The motor that turns a robot about its vertical axis stands on the turning head, and this piece goes between them. Datum: the motor's axis and the head's milled face, z up.

Head: a 78 mm bore, 6 mm deep, with an O-ring at its mouth; four M8 on 134 mm at 0°, 90°, 180° and 270°.

Motor: 176 mm square, in line with those axes, its face at z 18. Its pilot is 114.3 mm across and 3 mm high, and an O-ring in the pilot's face, 96 mm inside and 2 mm thick, seals on this piece. Four M12 × 35 screws on 200 mm at 45° pass through its 18 mm flange. A pinion 64 mm across hangs down through the middle.

The gear room below is filled with grease through the joint. Air and old grease must leave at its highest point, by an M8 plug at the side.

The motor weighs 24 kg, and its pinion pushes sideways with 2.5 kN. Splashed coolant; 1,500 a year.

The two faces must be parallel and the two pilots in line, or the pinion runs askew. A block milled from 6061 plate gives both directly, and the shape is too plain to repay a casting.

The block is 176 mm square with 12 mm corners, flush with the motor, and 18 mm thick. The M12 screws reach 35 − 18 = 17 mm into it, so their threads go right through the plate.

The M8 heads must disappear under the motor. Their counterbores are 9 mm deep, with 9 mm left below, and lie just outside the motor's pilot recess.

A 5 mm spigot centres the block in the head. The hole through the middle is 70 mm, which gives the pinion 3 mm all round. The outlet is drilled from one side into that hole. It runs 20 mm off centre, because on the centre line it would hit an M8 screw.

CAD program (FreeCAD, mm):

```python
"""Motor base."""

import math
import FreeCAD as App
import Part
from FreeCAD import Vector

PITCH = {3: 0.5, 4: 0.7, 5: 0.8, 6: 1, 8: 1.25, 10: 1.5, 12: 1.75, 16: 2, 20: 2.5}
TAP_DRILL = {3: 2.5, 4: 3.3, 5: 4.2, 6: 5, 8: 6.8, 10: 8.5, 12: 10.2, 16: 14}
CLEARANCE = {3: 3.4, 4: 4.5, 5: 5.5, 6: 6.6, 8: 9, 10: 11, 12: 13.5, 16: 17.5, 20: 22}
COUNTERBORE = {4: 8, 5: 10, 6: 11, 8: 15, 10: 18, 12: 20, 16: 26, 20: 40}
LEAD_IN = 0.6
PILOT_PLAY = 0.04


def polar(radius, degrees):
    return radius * math.cos(math.radians(degrees)), radius * math.sin(math.radians(degrees))


def circle_of(count, diameter, first=0):
    return tuple(polar(diameter / 2, first + k * 360 / count) for k in range(count))


SEAL_WASHER = (8.2, 12, 1)
DRAIN_SIZE, DRAIN_LENGTH = 8, 10
MOTOR_RECESS = 3.1
MOTOR_SIDE, MOTOR_PILOT, MOTOR_CIRCLE, MOTOR_SCREW = 176, 114.3, 200, 12  # 3.7 kW, 23.5 N m
MOTOR_BASE_THICK = 18
PINION_WELL_D = 70
MOTOR_BASE_SCREW, MOTOR_BASE_CIRCLE, MOTOR_BASE_GRIP, MOTOR_BASE_SUNK = 8, 134, 9, 9
MOTOR_BASE_CORNER, MOTOR_BASE_SPIGOT = 12, (78, 5)
S_OUTLET = Vector(MOTOR_SIDE / 2, 20, MOTOR_BASE_THICK / 2)  # in the motor base, at the top of the room, so that the air leaves too
S_OUTLET_THROUGH = 64

# Plate with rounded corners, and the spigot below it
piece = Part.makeBox(MOTOR_SIDE, MOTOR_SIDE, MOTOR_BASE_THICK, Vector(-MOTOR_SIDE / 2, -MOTOR_SIDE / 2, 0))
corners = [e for e in piece.Edges if e.BoundBox.ZLength > MOTOR_BASE_THICK / 2]
piece = piece.makeFillet(MOTOR_BASE_CORNER, corners)
spigot = Part.makeCylinder((MOTOR_BASE_SPIGOT[0] - PILOT_PLAY) / 2, MOTOR_BASE_SPIGOT[1], Vector(0, 0, -MOTOR_BASE_SPIGOT[1]))
piece = piece.fuse(spigot).removeSplitter()

# Motor pilot with its lead-in, and the pinion well
recess_floor = MOTOR_BASE_THICK - MOTOR_RECESS
cuts = [
    Part.makeCylinder(MOTOR_PILOT / 2, MOTOR_RECESS - LEAD_IN, Vector(0, 0, recess_floor)),
    Part.makeCone(MOTOR_PILOT / 2, MOTOR_PILOT / 2 + LEAD_IN, LEAD_IN, Vector(0, 0, MOTOR_BASE_THICK - LEAD_IN)),
    Part.makeCylinder(PINION_WELL_D / 2, recess_floor + MOTOR_BASE_SPIGOT[1], Vector(0, 0, -MOTOR_BASE_SPIGOT[1])),
]

# Tapped outlet, drilled from the side into the pinion well
thread = math.ceil(DRAIN_LENGTH - SEAL_WASHER[2] + 2 * PITCH[DRAIN_SIZE])
inward = Vector(-1, 0, 0)
cuts.append(Part.makeCylinder(DRAIN_SIZE / 2, thread, S_OUTLET, inward))
cuts.append(Part.makeCylinder(TAP_DRILL[DRAIN_SIZE] / 2, S_OUTLET_THROUGH - thread, S_OUTLET + inward * thread, inward))

# Tapped holes for the motor's screws
for x, y in circle_of(4, MOTOR_CIRCLE, 45):
    cuts.append(Part.makeCylinder(MOTOR_SCREW / 2, MOTOR_BASE_THICK, Vector(x, y, 0)))

# Counterbored holes for the base's own screws
for x, y in circle_of(4, MOTOR_BASE_CIRCLE):
    cuts.append(Part.makeCylinder(CLEARANCE[MOTOR_BASE_SCREW] / 2, MOTOR_BASE_GRIP, Vector(x, y, 0)))
    cuts.append(Part.makeCylinder(COUNTERBORE[MOTOR_BASE_SCREW] / 2, MOTOR_BASE_SUNK, Vector(x, y, MOTOR_BASE_GRIP)))

for cut in cuts:
    piece = piece.cut(cut)

result = piece.removeSplitter()
Part.show(result)
```
